This piece joins a toy robot's leg to its axle and is also the hip's plain bearing. Distances run outward from the shoulder of the frame's hub. A fixed spigot, 5 mm long, stands on that shoulder; it is 6 mm across there and tapers to 5.9 mm at its tip. Through it comes a steel hexagon rod, 2.5 mm across flats, that ends at 17 mm and must turn with the piece, so that the left and right legs swing together. The leg's socket runs from 34.25 to 41.75 mm. It grips a 4.8 mm round at its mouth and a 4.4 mm round at its floor, each over 2.8 mm, and has crossed slots, which narrow from 1.21 mm wide and 5.96 mm across at the mouth to 1.05 and 5.8 mm at the floor. One leg may carry the whole 1.5 N. Moving parts pass just over 5 mm from the axis. Children push it together by hand; mating sizes vary by 0.1 mm. We need 100,000 a year.

Three fits in line decide this part: a running one, a driving one and a gripping one. It is a single ABS moulding, 41.45 mm long, with a core pin from each end.

The cup's bore is 6.2 mm at its mouth and tapers as the spigot does, for 0.2 mm of play all along it, with 0.3 mm of end play at both shoulder and floor. Its 8.4 mm outside stays within the 5 mm radius.

The hexagon hole is slightly wide and tapered at first, so the core draws and the rod finds its way. Over the last 5 mm it is 2.55 across flats and drives. Three crush ribs there do the holding, which keeps the push within a child's reach.

Beyond the cup the tube tapers, with two fins, 1.7 mm thick at the cup and 1 mm at the tip, that key into the socket's slots. Its 4.8 and 4.4 mm lands are straight. Just past the cup, 1.5 N × 33 mm on a 14 mm³ section gives 3.5 MPa, even without the fins and the rod.

The part in FreeCAD (millimetres):

```python
"""Long sleeve, from its cup's mouth at z = 0, which lies 0.3 mm outward from the hub's shoulder.

HUB_Z, SPIGOT_Z, SLEEVE_Z and WIDE_HALF run from the frame's middle, 9 mm inside the shoulder; CAP_SOCKET_Z runs from the leg's back.
"""

import math
import FreeCAD as App
import Part
from FreeCAD import Vector

DRAFT, FINE_DRAFT = 1.0, 0.6
CRUSH, RIB_D = 0.2, 0.6         # interference over its crush ribs, twice the moulding tolerance
PLAY = 0.2                      # running play on a diameter
LEAD = 0.3                      # lead-in chamfer
FLOAT = 0.3                     # end play
LAND = 2.8                      # the straight part of a seat that grips
HEX_AF, HEX_L = 2.5, 52         # drawn hexagon bar
HEX_SEAT_AF = HEX_AF + 0.05     # the flats drive and only the ribs grip, so that fingers push the parts onto the rod
HUB_Z = 9
SPIGOT_D = 6
SPIGOT_Z = 14
WIDE_HALF = 45.75
CAP_SOCKET_Z = 5
SOCKET_DEPTH = 7.5
NECK_D = 4.8
SLEEVE_Z, CUP_D, CUP_L = HUB_Z + FLOAT, 8.4, 6.2
TUBE_D, FIN_T, FIN_SPAN = 4.4, 1, 5.6
HEX_LAND = 5                                        # how far the sleeve's flats bear on the rod


def polar(origin, radius, angle):
    """The point at a radius and angle from origin."""
    return origin[0] + radius * math.cos(math.radians(angle)), origin[1] + radius * math.sin(math.radians(angle))


def rectangle(width, height, z):
    """A centred rectangular wire at height z."""
    x, y = width / 2, height / 2
    return Part.makePolygon([Vector(-x, -y, z), Vector(x, -y, z), Vector(x, y, z), Vector(-x, y, z), Vector(-x, -y, z)])


def hexagon(af, z):
    """A centred hexagonal wire at height z, af across its flats, two of which face along x."""
    radius = af / 2 / math.cos(math.radians(30))
    points = [Vector(*polar((0, 0), radius, 30 + 60 * k), z) for k in range(6)]
    return Part.makePolygon(points + points[:1])


def taper(length, angle=FINE_DRAFT):
    """What draft takes off a diameter over a length."""
    return 2 * abs(length) * math.tan(math.radians(angle))


def boss(at, d, z0, z1, angle=DRAFT, lead=0, recess=False):
    """A drafted round boss, d across at z0, with a lead-in at its tip; or a recess with one at its mouth z0."""
    base, way, length = Vector(*at, z0), Vector(0, 0, math.copysign(1, z1 - z0)), abs(z1 - z0)
    lead_in = None
    if lead and not recess:
        length -= lead
        tip = d - taper(length, angle)
        lead_in = Part.makeCone(tip / 2, tip / 2 - lead / 2, lead, base + way * length, way)
    elif lead:
        lead_in = Part.makeCone(d / 2 + lead / 2, (d - taper(lead, angle)) / 2, lead, base, way)
    if angle:
        body = Part.makeCone(d / 2, (d - taper(length, angle)) / 2, length, base, way)
    else:
        body = Part.makeCylinder(d / 2, length, base, way)
    return body.fuse(lead_in) if lead_in else body


def pin(at, d, z0, z1, lead=0):
    """A straight pin."""
    return boss(at, d, z0, z1, 0, lead)


def crush_ribs(at, d, z0, z1, count, first=0):
    """Half-round ribs, led in at the mouth z0, in a seat for a rod that is d across."""
    return [
        pin(polar(at, (d - CRUSH + RIB_D) / 2, first + k * 360 / count), RIB_D, z1, z0 + math.copysign(0.4, z1 - z0), lead=LEAD)
        for k in range(count)
    ]


def hex_socket(part, z0, z1):
    """Cuts a ribbed socket that grips the hex rod, with a lead-in at its mouth z0."""
    part = part.cut(Part.Face(hexagon(HEX_SEAT_AF, z0)).extrude(Vector(0, 0, z1 - z0)))
    part = part.cut(boss((0, 0), HEX_AF + 0.6, z0, z0 + math.copysign(0.5, z1 - z0), angle=40))
    return part.multiFuse(crush_ribs((0, 0), HEX_AF, z1 - math.copysign(LAND, z1 - z0), z1, 3)).removeSplitter()


leg_back = WIDE_HALF

end = leg_back + CAP_SOCKET_Z - SLEEVE_Z
cup, rod_end, neck = SPIGOT_Z + FLOAT - SLEEVE_Z, HEX_L / 2 - SLEEVE_Z, end - SOCKET_DEPTH

part = boss((0, 0), CUP_D, 0, CUP_L, angle=FINE_DRAFT)
part = part.makeFillet(0.4, [e for e in part.Edges if e.BoundBox.ZMin > CUP_L - 0.01])
fins = Part.makeLoft([
    rectangle(FIN_T + taper(end - CUP_L), FIN_SPAN + taper(end - CUP_L), CUP_L),
    rectangle(FIN_T + taper(LEAD), FIN_SPAN + taper(LEAD), end - LEAD),
], True, True)
part = part.multiFuse([
    boss((0, 0), NECK_D + taper(neck - CUP_L), CUP_L, neck, angle=FINE_DRAFT),
    pin((0, 0), NECK_D, neck, neck + LAND + LEAD, lead=LEAD),
    boss((0, 0), TUBE_D + taper(end - neck - 2 * LAND, DRAFT), neck + LAND, end - LAND),
    pin((0, 0), TUBE_D, end - LAND, end, lead=LEAD),
    fins,
]).removeSplitter()
part = part.cut(boss((0, 0), SPIGOT_D + PLAY, 0, cup, FINE_DRAFT, LEAD, recess=True))
# the hexagon is drafted up to the land that bears on the rod
guide = Part.makeLoft([
    hexagon(HEX_SEAT_AF + 0.02 + taper(rod_end - HEX_LAND - cup), cup),
    hexagon(HEX_SEAT_AF + 0.02, rod_end - HEX_LAND),
], True, True)
part = part.cut(guide)
part = hex_socket(part, cup, rod_end)
part = part.cut(boss((0, 0), TUBE_D - 2.2, end, rod_end + 1.5, FINE_DRAFT))

result = part.removeSplitter()
Part.show(result)
```
